This is the open-topped body of a bench power supply box, 200 a year, earthed, wiped with ethanol. Datum: plan centre at bench level, mm.

Outline 200×400, z 8–128. End walls, 1.5 thick, close y ±200; their 18-wide top ledges meet yours at 45°. The lid bears 100 N, on M4 at (±90, ±100).

Side +x (y, z): mains module, body 28×58 at (−167, 48), M3 at y ±20 from it; sockets standing on z 85.6: USB-B 12×15.5 at y −15, USB-A 14.5×7 at 7.5, five jacks 16×13.6 from 30, pitch 22.86; bracket, M4 at y −32/140, z 23/61.

Side −x: Ø20 outlet at (−160, 45), M3 on a 19.8 square; M4 stud at (−110, 80).

Floor: M3 feet at (±82, ±182); M4 studs at (0, −140), (14, −110), (−63, −110); 1.3 kg supply, M4 at x −50/0, y −15/135.

Floor, two long walls and their top ledges can be one strip with four bends, so I laser cut and fold 1.5 mm DC01 steel. It conducts, welds to the end walls and takes pressed-in threads. The inside bend radius is one thickness.

The tub stops at y ±198.5, so the 1.5 mm end walls lap its cut ends and finish at ±200. Each ledge reaches 18 mm in from the outside, like its neighbours, and stops 0.3 mm short of the 45° mitre to leave a gap for weld. Its flat is 15 mm wide, which takes a 7.9 mm clinch nut centred 10 mm from the outside.

Socket windows have 0.6 mm of play all round and the mains cut-out has 0.5 mm. The bracket's M4 holes are 5 mm, so the sockets can be centred before tightening. Between jack windows 5.7 mm of wall remains. The supply's holes are 4.5 mm. Holes for clinch nuts and studs are cut to their shanks.

The part in CadQuery (millimetres):

```python
"""Tub. Floor and long walls."""

import cadquery as cq

WIDTH, LENGTH, HEIGHT = 200, 400, 120
SHEET, BEND = 1.5, 1.5  # thickness and inside radius
EDGE = BEND + SHEET  # outside radius
FLANGE, MITRE = 18, 0.3  # the top flange of each wall, and how far each stops short of its mitre, for the weld
FOOT_H = 8
BASE = FOOT_H
RIM = FOOT_H + HEIGHT
SIDE_SCREWS = [(i * 90, j * 100) for i in (-1, 1) for j in (-1, 1)]
FEET = [(i * 82, j * 182) for i in (-1, 1) for j in (-1, 1)]
CLEAR = {3: 3.4, 4: 4.5}  # clearance holes, by thread
SET_HOLE = 5  # for the bracket's M4, with play to centre the sockets in their windows
CLINCH = {3: (4.2, 6.3, 1.5), 4: (5.4, 7.9, 2)}  # shank, body, height
EARTH = (0, -140)
STUD_D = 4
ENTRY_Y, ENTRY_Z = -167, 48
ENTRY_PITCH = 40
ENTRY_CUT = (29, 59)
ENTRY_HOLES = [(-ENTRY_PITCH / 2, 0), (ENTRY_PITCH / 2, 0)]
SUPPLY_X, SUPPLY_Y = -25, 60
SUPPLY_HOLES = [(i * 75, j * 25) for i in (-1, 1) for j in (-1, 1)]
WALL_Y, WALL_Z, WALL_SCREWS = 54, 42, [(i * 86, j * 19) for i in (-1, 1) for j in (-1, 1)]
BOARD_T = 1.6
BOARD_Z = 84
BOARD_TOP = BOARD_Z + BOARD_T
WINDOW_PLAY = 0.6
HOST_Y, HOST, HOST_TAB = -15, (12, 11, 16.5), 15.5
DEVICE_Y, DEVICE = 7.5, (14.5, 7, 14)
JACK_Y, JACK_PITCH, JACK = 30, 22.86, (16, 13.6, 15.8)
JACKS = [JACK_Y + k * JACK_PITCH for k in range(5)]
OUTLET_Y = -160
OUTLET_Z = 45
OUTLET_PITCH = 19.8
OUTLET_D = 20
OUTLET_HOLES = [(i * OUTLET_PITCH / 2, j * OUTLET_PITCH / 2) for i in (-1, 1) for j in (-1, 1)]
OUTLET_PLAY = 0.4
FLOOR_TIES, WALL_TIE = [(14, -110), (-63, -110)], (-110, 80)  # their studs, in the floor and the back wall
PORT_WALL = cq.Plane(origin=(WIDTH / 2, 0, 0), xDir=(0, 1, 0), normal=(1, 0, 0))
BACK_WALL = cq.Plane(origin=(-WIDTH / 2, 0, 0), xDir=(0, 1, 0), normal=(1, 0, 0))


def around(x, y, points):
    return [(x + dx, y + dy) for dx, dy in points]


def drill(body, plane, points, diameter, depth):
    return body.copyWorkplane(cq.Workplane(plane)).pushPoints(points).circle(diameter / 2).cutBlind(depth)


def port_window(y, z, w, h, radius):
    return cq.Workplane(PORT_WALL).center(y, z).box(w, h, 2 * SHEET).edges("|X").fillet(radius)


def top_flange(half, reach, nuts):
    """A mitred flange and its bend, whose ends run out by reach to the wall's ends. In the wall's frame: +y up, +z out."""
    start, flat = half - MITRE, FLANGE - EDGE
    sections = [
        cq.Workplane("XY")
        .moveTo(0, BEND + SHEET / 2)
        .rect(2 * (start + (MITRE + reach) * angle / 90), SHEET + 1)
        .val()
        .rotate(cq.Vector(0, 0, 0), cq.Vector(1, 0, 0), angle)
        for angle in range(0, 91, 15)
    ]
    bend = (
        cq.Workplane("XY")
        .moveTo(0, BEND + SHEET / 2)
        .rect(2 * (half + FLANGE), SHEET)
        .revolve(90, (0, 0), (1, 0))
        .intersect(cq.Workplane(obj=cq.Solid.makeLoft(sections)))
    )
    plate = (
        cq.Workplane("XZ", origin=(0, EDGE, 0))
        .polyline([(start, 0), (-start, 0), (flat - start, -flat), (start - flat, -flat)])
        .close()
        .pushPoints([(along, EDGE - inset) for along, inset in nuts])
        .circle(CLINCH[4][0] / 2)
        .extrude(SHEET)
    )
    return bend.union(plate).translate((0, RIM - EDGE, -EDGE))


flange = top_flange(LENGTH / 2 - EDGE, BEND, [(y, WIDTH / 2 - x) for x, y in SIDE_SCREWS if x > 0])
flange = cq.Workplane(obj=flange.val().moved(cq.Location(PORT_WALL)))

inside = (
    cq.Workplane("XY", origin=(0, 0, BASE + SHEET))
    .box(WIDTH - 2 * SHEET, LENGTH, HEIGHT, centered=(True, True, False))
    .edges("|Y and <Z")
    .fillet(BEND)
)
tub = (
    cq.Workplane("XY", origin=(0, 0, BASE))
    .box(WIDTH, LENGTH - 2 * SHEET, HEIGHT - EDGE, centered=(True, True, False))
    .edges("|Y and <Z")
    .fillet(EDGE)
    .cut(inside)
    .union(flange)
    .union(flange.rotate((0, 0, 0), (0, 0, 1), 180))
)

# port wall
tub = tub.cut(port_window(ENTRY_Y, ENTRY_Z, *ENTRY_CUT, 2))
for y, w, h in [(HOST_Y, HOST[0], HOST_TAB), (DEVICE_Y, *DEVICE[:2])] + [(y, *JACK[:2]) for y in JACKS]:
    tub = tub.cut(port_window(y, BOARD_TOP + h / 2, w + 2 * WINDOW_PLAY, h + 2 * WINDOW_PLAY, 1))
tub = drill(tub, PORT_WALL, around(ENTRY_Y, ENTRY_Z, ENTRY_HOLES), CLINCH[3][0], -SHEET)
tub = drill(tub, PORT_WALL, around(WALL_Y, WALL_Z, WALL_SCREWS), SET_HOLE, -SHEET)

# back wall
tub = drill(tub, BACK_WALL, [(OUTLET_Y, OUTLET_Z)], OUTLET_D + 2 * OUTLET_PLAY, SHEET)
tub = drill(tub, BACK_WALL, around(OUTLET_Y, OUTLET_Z, OUTLET_HOLES), CLEAR[3], SHEET)
tub = drill(tub, BACK_WALL, [WALL_TIE], STUD_D, SHEET)

# floor, where the supply lies a quarter turn round
floor = cq.Plane(origin=(0, 0, BASE), xDir=(1, 0, 0), normal=(0, 0, 1))
tub = drill(tub, floor, FEET, CLINCH[3][0], SHEET)
tub = drill(tub, floor, [EARTH, *FLOOR_TIES], STUD_D, SHEET)
tub = drill(tub, floor, around(SUPPLY_X, SUPPLY_Y, [(y, -x) for x, y in SUPPLY_HOLES]), CLEAR[4], SHEET)

result = tub
```
